- Main beam of a drone's removable outer wing, swept back 28.5 degrees.
- Datum: a point on its line 4 mm outboard of the wing joint. Distances run along the spar, in mm.
- Room between the skins: 98 high at 11, 58 at 372, 45 at 661, 34 at 953, about 18 at 1,208, near the tip.
- Root: a 9 mm plate with a slot 36 high, which passes load to the wing's front pin.
- Streamwise ribs cross at 134, 447, 661 and 953 (3 thick) and at 372 (9 thick with its doubler). At 372 the wing's joining tube ends.
- A rotor's 4 mm rib hooks under the spar at 417, some 8 deep.
- Leads cross at 258, with a plug of 15.6 × 8.1, and at 680, with one of 8 × 3.
- Load: at 3.8 g, 71 N m at 372.
- 80 a year.

The beam tapers with the wing and meets other plates at seven places, so it is laser-cut from plywood. All joints are slots, and the wing frame lines itself up.

The section at 372 decides the thickness. There the joining tube has stopped helping, and a rib notch takes 12 of the 58 mm. With 6 mm plywood, 71 N m on the remaining 46 make about 34 MPa. That is reasonable for good birch, and a loaded wing should prove it.

For the same reason there are no lightening holes between 310 and 560. Elsewhere 22 round holes save weight, with edges of 17 mm or more inboard and about 11 outboard. Those at 258 and 680 also pass the leads.

The ribs drop in from above, and the rotor's rib hooks in from below. Their slots are wider than the ribs are thick, because they cross at a slant. An 8 mm tenon enters the root plate.

CAD program (FreeCAD, mm):

```python
"""Wing spar. Its tenon stands in the root doubler; the leads pass through the holes at 258 and 680. x runs along the spar from the datum, z up from the floor on which the drone stands."""

import math
import FreeCAD as App
import Part
from FreeCAD import Vector

LINES = [
    (0, 779, 349, -633, 270, 100, 130, 38, 14.5, 7, 3.3),
    (45, 722, 347, -631, 271, 99, 127, 38, 18, 7, 3.3),
    (110, 624, 338, -624, 272, 97, 115, 36, 21, 7, 3.3),
    (200, 499, 328, -600, 274, 88, 88, 32, 23, 6, 3.3),
    (300, 356, 320, -548, 278, 76, 58, 29, 20, 4, 3.3),
    (400, 218, 313, -492, 281, 63, 40, 29, 15, 1.5, 3.3),
    (500, 118, 307, -458, 283, 52, 31, 29, 12, 0.5, 2.6),
    (620, 38, 301, -462, 284, 43, 26, 30, 10, 0, 2.4),
    (800, -72, 294, -518, 287, 35, 22, 30, 8, 0, 2.4),
    (1050, -222, 286, -601, 294, 27, 18, 30, 6.5, 0, 2.4),
    (1300, -371, 278, -685, 301, 20, 14, 30, 5, 0, 2.4),
    (1400, -431, 277, -719, 304, 17, 13, 31, 4.4, 0, 2.4),
    (1450, -472, 279, -738, 306, 14, 11, 33, 3.4, 0, 2.4),
    (1480, -517, 283, -753, 308, 11, 9, 35, 2.4, 0, 2.4),
    (1500, -574, 289, -765, 309, 7, 7, 37, 1.6, 0, 2.4),
]
SEAM = 400
BODY_SKIN, WING_SKIN = 1.6, 1.1
BOND = 0.1  # glue line
SKY = 490
PLY = 3
SLOT_PLAY = 0.1
TENON = 30
STRUT_RIB_T = 4
STRUT_RIB_LAPS = {"front": 315, "middle": 280, "rear": 290}
RIB_YS = [SEAM + PLY / 2, 521.5, 733.5, 796.5, 984.5, 1241.5]
SPAR_ROOT, SPAR_SWEEP, SPAR_LENGTH, SPAR_T = (35, 404), 28.5, 1208, 6
SPAR_LAPS = [28, 12, 9, 9, 9]  # how deep each rib after the root rib sits in the spar
ROOT_DOUBLER_T, JOINER_DOUBLER_T, SPAR_TENON = 9, 6, 36  # 71 N m at 372, over the 365 from there to the tenon, load the tenon with at most 195 N
WEB_LAP = 8
PIN_Z = 315
PODS = {"front": (447, 310, 226, -1), "middle": (3, 765, 221, 1), "rear": (-468, 345, 191, -1)}
STRUT_T = 6.35


def fairing_curves():
    """The rows of both sides, and the second derivatives of the spline through each column."""
    rows = [(-r[0], *r[1:]) for r in LINES[:0:-1]] + LINES
    bend = [[0.0] * len(r) for r in rows]
    for _ in range(40):
        for i, (a, b, c) in enumerate(zip(rows, rows[1:], rows[2:]), 1):
            g, h = b[0] - a[0], c[0] - b[0]
            bend[i] = [(6 * ((r - q) / h - (q - p) / g) - g * m - h * n) / (2 * (g + h)) for p, q, r, m, n in zip(a, b, c, bend[i - 1], bend[i + 1])]
        bend[0], bend[-1] = bend[1], bend[-2]
    return rows, bend


ROWS, BEND = fairing_curves()


def station(y):
    """The row of LINES at any y."""
    i = min(max(sum(r[0] <= y for r in ROWS) - 1, 0), len(ROWS) - 2)
    h = ROWS[i + 1][0] - ROWS[i][0]
    b = (y - ROWS[i][0]) / h
    a = 1 - b
    return [a * p + b * q + ((a**3 - a) * m + (b**3 - b) * n) * h * h / 6 for p, q, m, n in zip(ROWS[i], ROWS[i + 1], BEND[i], BEND[i + 1])][1:]


def contour(y, u):
    """x and z on the section at y. u is 0 at the leading edge, 1 at the trailing edge on top and -1 below."""
    x0, z0, x1, z1, rise, sink, crest, nose, reflex, edge = station(y)
    s, p, t, chord = u * u, crest / 100, rise if u > 0 else sink, x0 - x1
    w = s * (1 - p) / (s * (1 - p) + p * (1 - s))
    q, blunt = 4 * w * (1 - w), nose * p * chord / (2 * t * t * (1 - p))
    half = t * math.copysign(math.sqrt(abs(q * (q + blunt * (1 - q) * (1 - w) ** 2))), q) + s * edge / 2
    return x0 - chord * s, z0 + (z1 - z0) * s - 12 * reflex * s**4 * (1 - s) + math.copysign(1, u) * half


def slopes(y, u):
    """The outward normal (not of unit length), and how x and z change along the span."""
    (xa, za), (xb, zb), (xc, zc), (xd, zd) = contour(y, u + 1e-4), contour(y, u - 1e-4), contour(y + 0.5, u), contour(y - 0.5, u)
    run = math.hypot(xa - xb, za - zb)
    nx, nz, dx, dz = (za - zb) / run, (xb - xa) / run, xc - xd, zc - zd
    return nx, -(nx * dx + nz * dz), nz, dx, dz


def surface(y, u, depth=0.0):
    """The point of the section at y that lies depth under the outer face."""
    x, z = contour(y, u)
    if not depth:
        return x, y, z
    nx, ny, nz, dx, dz = slopes(y, u)
    k = depth / math.hypot(1, ny)
    return x - k * (nx - ny * dx), y, z - k * (nz - ny * dz)


def around(x, y, side, depth=0.0):
    """The u at which the upper (side 1) or lower (-1) face passes x."""
    low, high = 0.0, 1.06
    for _ in range(24):
        u = (low + high) / 2
        low, high = (u, high) if surface(y, side * u, depth)[0] > x else (low, u)
    return side * u


def height(x, y, side, depth=0.0):
    return surface(y, around(x, y, side, depth), depth)[2]


def skin(y):
    return BODY_SKIN if abs(y) <= SEAM else WING_SKIN


def steps(a, b, count):
    return [a + (b - a) * k / count for k in range(count + 1)]


def between(a, b):
    """The wire around the area between the splines through the points a and b."""
    edges = []
    for points in (a, b):
        curve = Part.BSplineCurve()
        curve.interpolate(points)
        edges.append(curve.toShape())
    return Part.Wire([edges[0], Part.makeLine(a[-1], b[-1]), edges[1], Part.makeLine(b[0], a[0])])


SPAR = App.Placement(Vector(*SPAR_ROOT, 0), App.Rotation(Vector(0, 0, 1), 90 + SPAR_SWEEP))


def strut_rib_y(name):
    """The rib lies against the strut's outboard face."""
    return PODS[name][1] + (STRUT_T + STRUT_RIB_T) / 2


def limits(place, s, thick=PLY):
    """Bottom and top of an upright plate at s along it, a glue line short of the skins."""
    faces = [place.multVec(Vector(s, side * thick / 2, 0)) for side in (1, -1)]
    return max(height(p.x, p.y, -1, skin(p.y) + BOND) for p in faces), min(height(p.x, p.y, 1, skin(p.y) + BOND) for p in faces)


def web_outline(place, start, end, thick):
    places = [start + (end - start) * (1 - math.cos(t)) / 2 for t in steps(0, math.pi, 44)]
    edges = [limits(place, s, thick) for s in places]
    return Part.Face(between(*([Vector(s, 0, z[k]) for s, z in zip(places, edges)] for k in (0, 1))))


def lap(s, z0, z1, wide=PLY):
    return s - (wide + SLOT_PLAY) / 2, s + (wide + SLOT_PLAY) / 2, z0, z1


def tenon(s, way, z, high=TENON, long=PLY):
    return *sorted((s - way * 5, s + way * long)), z - high / 2, z + high / 2


def block(s0, s1, z0, z1, thick):
    return Part.makeBox(s1 - s0, thick, z1 - z0, Vector(s0, -thick / 2, z0))


def plate(place, start, end, thick=PLY, cuts=(), tenons=(), holes=()):
    """An upright frame along x that fills the section between the skins. cuts, tenons: s0, s1, z0, z1; holes: s, z, diameter."""
    outline = web_outline(place, start, end, thick)
    frame = outline.extrude(Vector(0, thick / 2, 0)).fuse(outline.extrude(Vector(0, -thick / 2, 0)))
    for box in tenons:
        frame = frame.fuse(block(*box, thick))
    frame = frame.removeSplitter()
    tools = [block(*box, 2 * thick) for box in cuts]
    tools += [Part.makeCylinder(d / 2, 2 * thick, Vector(s, -thick, z), Vector(0, 1, 0)) for s, z, d in holes]
    for tool in tools:
        frame = frame.cut(tool)
    return frame.removeSplitter()


def spar_station(y):
    return (y - SPAR_ROOT[1]) / math.cos(math.radians(SPAR_SWEEP))


def skew_lap(own, crossing):
    """The slot that a plate needs where spar and rib cross."""
    return crossing / math.cos(math.radians(SPAR_SWEEP)) + own * math.tan(math.radians(SPAR_SWEEP))


def lap_height(place, k):
    """Where rib k and the spar or a web meet in their half lap."""
    low, high = limits(place, spar_station(RIB_YS[k]))
    return round(high - (SPAR_LAPS[k - 1] if place is SPAR else min(WEB_LAP, (high - low) / 2)))


def rib_layers(k):
    """The middle and the thickness of rib k, with its doubler."""
    return (RIB_YS[k] - JOINER_DOUBLER_T / 2, PLY + JOINER_DOUBLER_T) if k == 2 else (RIB_YS[k], PLY)


def round_holes(place, stations, web):
    """Lightening holes that leave a web along both skins."""
    return [(s, round((low + high) / 2), min(int(high - low) - 2 * web, 44)) for s in stations for low, high in [limits(place, s)]]


shoulder = spar_station(SEAM + PLY + ROOT_DOUBLER_T) + SPAR_T / 2 * math.tan(math.radians(SPAR_SWEEP))
laps = [lap(spar_station(y), lap_height(SPAR, k), SKY, skew_lap(SPAR_T, thick)) for k in range(1, 6) for y, thick in [rib_layers(k)]]
laps.append(lap(spar_station(strut_rib_y("middle")), 0, STRUT_RIB_LAPS["middle"], skew_lap(SPAR_T, STRUT_RIB_T)))
holes = [*round_holes(SPAR, (46, 98, 190, 258, 310), 17), *round_holes(SPAR, (*range(560, 640, 38), *range(680, 930, 34), *range(982, 1130, 26)), 11)]

result = plate(SPAR, shoulder, SPAR_LENGTH, SPAR_T, cuts=laps, tenons=[tenon(shoulder, -1, PIN_Z, SPAR_TENON, ROOT_DOUBLER_T - 1)], holes=holes)
Part.show(result)
```
